Four of these hold up the deck of a heated bench unit, at the corners; that makes 480 a year.

Measure from the top face of the base plate. An M6 screw comes up through that plate and reaches 11 mm above it. At 184.5 mm the pillar meets the underside of a 1.5 mm sheet cover with a 6 mm deck on it; an M5 × 20 countersunk screw clamps both down on the pillar.

A soft seal round the hot block pushes the deck upwards, so the pillar works in tension. Allow 250 N each until the seal has been measured. All four must be equally long, or the seal is squeezed unevenly. The cover is flat to 10 mm from the pillar's axis; beyond that its fold begins.

Length is what counts here, since it sets the squeeze of the seal. A bar faced at both ends holds 184.5 mm easily, so the pillar is turned from Ø14 6061-T6.

The lower end has an M6 thread 14 mm deep for the 11 mm of screw that arrives. The upper end has M5, also 14 mm deep: of the 20 mm screw, 7.5 are used up by deck and cover and 12.5 remain.

Ø14 leaves 4 mm of metal round the M6 thread and stays inside the 10 mm radius of flat sheet. Strength is no issue: 250 N on the M5 screw's 14 mm² is 18 MPa, and far less in the bar. Both ends have a 0.5 mm chamfer, so that no burr holds the faces apart.

The part in OpenSCAD (millimetres):

```openscad
// Pillar.

$fn = 96;

THREAD = [[2.5, 0.45], [3, 0.5], [4, 0.7], [5, 0.8], [6, 1], [8, 1.25]];
SKIN = 1.5;
LEG_D = 14;
DECK_Z = 248;
BASE_TOP = 62;

length = DECK_Z - SKIN - BASE_TOP;
eps = 0.01;

// Revolves the outline (diameter, z) about Z.
module turned(points) {
    rotate_extrude()
        polygon([for (p = points) [p[0] / 2, p[1]]]);
}

// A blind thread; the tap drill goes three pitches deeper.
module tap(m, depth) {
    pitch = lookup(m, THREAD);
    core = m - pitch;
    end = depth + 3 * pitch;
    turned([
        [0, eps], [m, eps], [m, -depth], [core, -depth],
        [core, -end], [0, -end - 0.3 * core]
    ]);
}

difference() {
    turned([
        [0, 0], [LEG_D - 1, 0], [LEG_D, 0.5],
        [LEG_D, length - 0.5], [LEG_D - 1, length], [0, length]
    ]);
    rotate([180, 0, 0]) tap(6, 14);
    translate([0, 0, length]) tap(5, 14);
}
```
